When a hoist picks up a test dummy, the jerk must be softened. This part hangs from a lifting eye and compresses a spring as the eye is pulled up.

Heights are from the eye's seat, downward negative. A fixed bracket with 14 mm bushes reaches from 0 to −30. Under it sits a ring load cell, 14.2 mm bore and 32 mm outside, down to −45. Under that is a die spring, 32 mm outside and 16 mm bore, which must be held at 136 mm long when nothing pulls. The eye has an M10 thread 17 mm long.

After 45 mm of lift the movement must stop solidly, without crushing the spring. The pull is up to 1.23 kN, and the rope leans 10° from vertical, gripping 45 mm above the seat. Everything but the eye goes together from below. 40 a year.

The spring's lower end is at −45 − 136 = −181 mm, so that is where the rod's head begins. The head is 31 mm across and 6 thick, just inside the spring's outline, and makes the rod 187 mm long.

Up to −90 the shank is 15.8 mm and guides the spring from inside. Above, it narrows to 13.95 mm to run in the bushes. That step is the end stop: after 45 mm it meets the load cell, whose 14.2 mm bore it can't enter.

The leaning rope bends the rod most at full lift. About 217 N acts 90 mm above the bracket, which is 19.5 N m, or 73 MPa. C45 takes that easily and gives a sound M10 thread, tapped 20 mm deep in the top.

With a head this large, turning from one bar wastes metal, but it avoids a joint in the lifting path. A chamfered tip enters the bushes from below.

CAD program (FreeCAD, mm):

```python
"""Sling rod."""

import FreeCAD as App
import Part
from FreeCAD import Vector

EYE_BRACKET_H = 30
EYE_ROD_D = 14
EYE_CELL_H = 15
EYE_HEAD_T = 6
EYE_TRAVEL = 45
EYE_SPRING_D = 32
EYE_SPRING_BORE = 16
EYE_SPRING_L = 136
EYE_CELL_Z = -EYE_BRACKET_H - EYE_CELL_H
EYE_SPRING_Z, EYE_STOP_Z = EYE_CELL_Z - EYE_SPRING_L, EYE_CELL_Z - EYE_TRAVEL
CHAMFER_H = 0.5

# Tapped hole in the top end
d, depth, pitch = 10, 20, 1.5
core = d - pitch
deep = depth + 2 * pitch
tip = 0.3 * core

# Head, spring guide, rod and its chamfered end
head = Part.makeCylinder(EYE_SPRING_D / 2 - 0.5, EYE_HEAD_T, Vector(0, 0, EYE_SPRING_Z - EYE_HEAD_T))
guide = Part.makeCylinder(EYE_SPRING_BORE / 2 - 0.1, EYE_STOP_Z - EYE_SPRING_Z, Vector(0, 0, EYE_SPRING_Z))
rod = Part.makeCylinder(EYE_ROD_D / 2 - 0.025, -CHAMFER_H - EYE_STOP_Z, Vector(0, 0, EYE_STOP_Z))
end = Part.makeCone(EYE_ROD_D / 2 - 0.025, EYE_ROD_D / 2 - 0.5, CHAMFER_H, Vector(0, 0, -CHAMFER_H))
part = head.multiFuse([guide, rod, end]).removeSplitter()

# Thread, pilot drill and drill point
thread = Part.makeCylinder(d / 2, depth, Vector(0, 0, -depth))
pilot = Part.makeCylinder(core / 2, deep - depth, Vector(0, 0, -deep))
point = Part.makeCone(0, core / 2, tip, Vector(0, 0, -deep - tip))
hole = thread.multiFuse([pilot, point])

result = part.cut(hole).removeSplitter()
Part.show(result)
```
